Each of a mower's two blades must swing freely on its bolt, so that it folds back when it hits a stone. This part is the pivot between blade and bolt.

- Blade: 5 mm thick, with a 24 mm hole, hung under a flat steel bar.
- An M16 bolt passes up through the part into the bar. It must be fully tightened without pinching the blade.
- At 2,300 rpm the blade pulls outward with 7 kN.
- The cutting plane is 25 mm below the blade's underside at the pivot. The bolt's 10 mm head must stay at least 8 mm above that plane.
- Grit, sap, water and shocks.
- Replaced with the blades using a spanner; 600 a year for new machines.

The bolt has to clamp something other than the blade, so the bush has a neck 5.5 mm long through the 5 mm blade. The bolt presses the neck hard against the bar, and the blade keeps 0.5 mm of play.

The neck is 23.7 mm across, 0.3 mm under the blade's hole, which leaves room for grit to work out. The outward pull gives 7,000 / (23.7 × 5) = 59 MPa of bearing pressure. I choose C45 because it stands wear and blows better than mild steel. The bore is 16.5 mm for the bolt.

Below the blade a 36 mm flange carries it. The flange is only 4 mm thick, so the bolt's head ends 25 − 4 − 10 = 11 mm above the cut.

The bush is turned, drilled and parted from bar, then zinc plated.

The part in FreeCAD (millimetres):

```python
"""Blade bush."""

import FreeCAD as App
import Part
from FreeCAD import Vector

CUT_HEIGHT = 135
BLADE_T = 5
BLADE_DROP = 25
BLADE_Z = CUT_HEIGHT + BLADE_DROP
BLADE_BUSH_D = 24
BAR_Z = BLADE_Z + BLADE_T + 0.5


def turned(profile):
    """A round piece about z, from its half section (r, z)."""
    points = [Vector(x, 0, z) for x, z in profile]
    face = Part.Face(Part.makePolygon(points + points[:1]))
    return face.revolve(Vector(0, 0, 0), Vector(0, 0, 1), 360)


r, bore, top = BLADE_BUSH_D / 2 - 0.15, 16.5 / 2, BAR_Z - BLADE_Z

result = turned([(bore, -4), (17.5, -4), (18, -3.5), (18, 0), (r, 0), (r, top - 0.3), (r - 0.3, top), (bore, top)])
Part.show(result)
```
